- One of two toothed plates that drive a robot's track, the one nearer the motor. All sizes are from the wheel's axis.
- Track: 9 mm pitch, 12 links to a turn, pins on a radius of 17.4. Each link has an opening 3.6 long and 3 wide for a tooth. Halfway between pins, the links' inner face comes to 15.1 from the axis.
- Drive: a shank of 8.9 diameter with one flat, 3.4 from the axis, passes through the plate and turns it.
- Three spacers, 5 mm in diameter and tapped M3, join it to the second plate. They stand 8.7 from the axis, 120° apart, one in line with the flat.
- Torque: 0.3 N m at a jam, both directions.
- Salt buffer may drip on it.
- 20 a year.

A flat plate with teeth can be laser cut complete. I use 1.5 mm stainless 304, which leaves 0.75 mm on each side in the 3 mm opening.

The teeth are 2.9 mm wide at the root, for 0.7 mm of play along the track, and narrow to a rounded tip at 19.2 mm radius so that they enter freely. The root circle of 15 mm just clears the links. If one tooth takes the whole pull, 0.3 / 0.0174 = 17 N, its root sees 17 × 2.4 / 2.1 = 19 MPa.

The centre hole copies the shank with 0.1 mm of clearance, flat included, so the torque doesn't rely on friction. At the flat's edge it makes about 0.3 / 0.0029 = 103 N.

Three windows leave a 3 mm rim and three spokes. The 3.2 mm screw holes lie in the spokes.

The part in FreeCAD (millimetres):

```python
"""Inner sprocket plate."""

import math
import FreeCAD as App
import Part
from FreeCAD import Vector

SHEET = 1.5
M3_CLEAR = 3.2
PITCH = 9
TEETH = 12
PITCH_R = PITCH / 2 / math.sin(math.pi / TEETH)
ROOT_R, TIP_R = 15, 19.2
TOOTH_ROOT_W, TOOTH_TIP_W = 2.9, 1.6
RIM_W = 3
SPOKE_FLAT = 7.3  # the three-cornered middle of each disc, from the axis
SPACER_R = 8.7
SHANK_D = 8.9
SHANK_FLAT = 3.4
Z = Vector(0, 0, 1)


def polar(r, degrees, about=(0, 0)):
    return (about[0] + r * math.cos(math.radians(degrees)), about[1] + r * math.sin(math.radians(degrees)))


SPACERS = [polar(SPACER_R, a) for a in (0, 120, 240)]


def both_sides(half):
    """Corners of the left half, followed by their mirror images."""
    return half + [(c[0], -c[1], *c[2:]) for c in half[::-1]]


def uprights(shape):
    """The edges that run through the thickness of the sheet."""
    return [e for e in shape.Edges if abs(e.CenterOfMass.z - SHEET / 2) < 0.01]


def flatted(radius, flat, r, side):
    """A disc cut off at x = flat, with rounded corners; side is 1 to keep +x, -1 to keep -x."""
    x = flat + side * r
    centre = Vector(x, math.sqrt((radius - r) ** 2 - x ** 2), 0)
    to_flat = Vector(-side, 0, 0)
    to_arc = Vector(centre).normalize()
    to_corner = (to_flat + to_arc).normalize()
    a, b, c = [centre + d * r for d in (to_flat, to_corner, to_arc)]
    a2, b2, c2 = [Vector(p.x, -p.y, 0) for p in (a, b, c)]
    curves = [
        Part.LineSegment(a2, a),
        Part.Arc(a, b, c),
        Part.Arc(c, Vector(side * radius, 0, 0), c2),
        Part.Arc(c2, b2, a2),
    ]
    wire = Part.Wire([curve.toShape() for curve in curves])
    return Part.Face(wire).extrude(Z * SHEET)


def spoked(rim_r):
    """The three windows and three screw holes of a wheel disc."""
    window = flatted(rim_r - RIM_W, SPOKE_FLAT, 0.9, 1)
    holes = [window.rotated(Vector(), Z, a) for a in (60, 180, 300)]
    holes += [Part.makeCylinder(M3_CLEAR / 2, SHEET, Vector(x, y, 0)) for x, y in SPACERS]
    return holes


def sprocket():
    root, tip, shoulder = TOOTH_ROOT_W / 2, TOOTH_TIP_W / 2, PITCH_R - 0.6
    corners = [Vector(x, y, 0) for x, y in both_sides([(ROOT_R - 1, root), (shoulder, root), (TIP_R, tip)])]
    tooth = Part.Face(Part.makePolygon(corners + corners[:1])).extrude(Z * SHEET)
    for x, r in ((shoulder, 3), (TIP_R, 0.6)):
        tooth = tooth.makeFillet(r, [e for e in uprights(tooth) if abs(e.CenterOfMass.x - x) < 0.01])

    teeth = [tooth.rotated(Vector(), Z, i * 360 / TEETH) for i in range(TEETH)]
    plate = Part.makeCylinder(ROOT_R, SHEET).multiFuse(teeth).removeSplitter()
    roots = [e for e in uprights(plate) if abs(math.hypot(e.CenterOfMass.x, e.CenterOfMass.y) - ROOT_R) < 0.01]
    plate = plate.makeFillet(0.3, roots)
    return plate.cut(spoked(ROOT_R))


# a hole with a flat, for the coupling's shank
bore = flatted(SHANK_D / 2 + 0.1, SHANK_FLAT + 0.1, 0.5, -1)

result = sprocket().cut(bore)
Part.show(result)
```
